Inside a tilt cylinder, this part ends the rod's outward travel and holds the piston back from an oil port. With the rod's shoulder as datum, the piston's face must lie 8 mm inward, and the stop face 65 mm outward, where it strikes the iron head with 107 kN. The rod is 38.1 mm in diameter; inward of its shoulder it is 27 mm. The shoulder's flat runs from 27 to 37.1 mm across. A nut clamps the piston towards the shoulder with up to 145 kN, and oil pressure can add 96 kN. The piston's iron yields at 370 MPa. The barrel's bore is 82.55 mm, and oil needs at least 10 mm of free width around this part. It runs in oil at up to 80 °C, and 500 a year are needed.

The shoulder is the hard spot. With chamfers off, it bears on 463 mm², so 241 kN means 520 MPa, too much for the iron piston. I therefore make the spacer a cup of 42CrMo4 with an 8 mm floor clamped between shoulder and piston. The floor spreads the load over about 1,670 mm² of iron, or 144 MPa.

The cup's wall reaches back over the rod to the stop face, 73 mm in all. At 55 mm outside and 40 mm inside it has 1,119 mm², so the stop's 107 kN gives 96 MPa. Around it 13.8 mm stays free for oil.

The 40 mm bore clears the chrome by 0.95 mm, and only the floor's 27.05 mm bore locates the cup. Both bores and the shoulder's seat are turned in one chucking, so the cup stands true.

CAD program (FreeCAD, mm):

```python
"""Spacer."""

import FreeCAD as App
import Part
from FreeCAD import Vector

STROKE = 368
BARREL_L = 588
VEE_W = 3
ROOT_GAP = 2
PILOT_END, BARREL_END = -14, -VEE_W - ROOT_GAP
MOUTH_X = BARREL_END - BARREL_L
HEAD_L = 56
STUD_L = 90
LAND_BORE = 27.05
SHOULDER_X = PILOT_END - STUD_L
SPACER_D, SPACER_BORE, SPACER_FLOOR = 55, 40, 8  # its floor is clamped on the shoulder and spreads that load over the piston
SPACER_END = MOUTH_X + HEAD_L + STROKE - SHOULDER_X
SPACER_OUT = [(SPACER_END, SPACER_D - 1), (SPACER_END + 0.5, SPACER_D), (SPACER_FLOOR - 0.5, SPACER_D), (SPACER_FLOOR, SPACER_D - 1)]
SPACER_IN = [(SPACER_END, SPACER_BORE + 2), (SPACER_END + 1, SPACER_BORE), (0, SPACER_BORE), (0, LAND_BORE + 1), (0.5, LAND_BORE),
             (SPACER_FLOOR - 0.5, LAND_BORE), (SPACER_FLOOR, LAND_BORE + 1)]


def section(outside, inside):
    """Half section of a round piece; both outlines run toward +x."""
    points = [Vector(x, d / 2, 0) for x, d in inside + outside[::-1]]
    return Part.Face(Part.makePolygon(points + points[:1]))


spacer = section(SPACER_OUT, SPACER_IN).revolve(Vector(0, 0, 0), Vector(1, 0, 0), 360)

result = spacer
Part.show(result)
```
